Turning this screw trims one end position of a rotary air drive, and the screw then takes the lever's impacts of 160 N along its axis. Distances run from the lever's face at rest: a soft buffer with a head 4 mm long and a ribbed stem for a 2.5 mm bore, 2.7 mm long, sits on the screw's front end; an M5 thread in the stop block spans 4.3 to 10.3 mm, a thin lock nut follows to about 13 mm, and free room ends at 24 mm. The lever is struck 23 mm from the drive's axis, the user must reach the screw with a key from its rear end, and two per drive make 16,000 a year.

Both ends need a recess and the outside is all thread, so the screw is cold-headed from 23MnB4 wire, its thread rolled and then zinc-plated. At 16,000 a year this beats turning.

- M5 with 0.8 mm pitch moves the end position by 0.8 / 23 rad = 2.0° a turn, fine enough to trim by hand.
- At 16 mm long the screw ends 20 mm from the lever, about 7 mm behind the nut. That is the reserve for trimming inward.
- The front seat is 2.5 mm wide and 3 mm deep, a little deeper than the stem, so the buffer's head can bear on the screw's face.
- A 2.5 mm hexagon socket, 3 mm deep, lies in the tail, so no head limits the travel. Between the recesses 10 mm stays solid.
- Both ends have a 0.5 mm lead for the thread.

The part in CadQuery (millimetres):

```python
"""Stop screw. M5, with the buffer's seat in its tip at z = 0 and a hexagon socket in its tail."""

import math

import cadquery as cq

STOP_D, STOP_L, STOP_LEAD, STOP_SOCKET, STOP_SOCKET_DEPTH = 5, 16, 0.5, 2.5, 3
STEM_D = 2.5
STEM_L = 3

r, lead = STOP_D / 2, STOP_LEAD
result = (
    cq.Workplane("XZ")
    .polyline([
        (0, STEM_L),
        (STEM_D / 2, STEM_L),
        (STEM_D / 2, 0),
        (r - lead, 0),
        (r, lead),
        (r, STOP_L - lead),
        (r - lead, STOP_L),
        (0, STOP_L),
    ])
    .close()
    .revolve(360, (0, 0), (0, 1))
    .cut(
        cq.Workplane("XY", origin=(0, 0, STOP_L))
        .polygon(6, STOP_SOCKET / math.cos(math.pi / 6))
        .extrude(-STOP_SOCKET_DEPTH)
    )
)
```
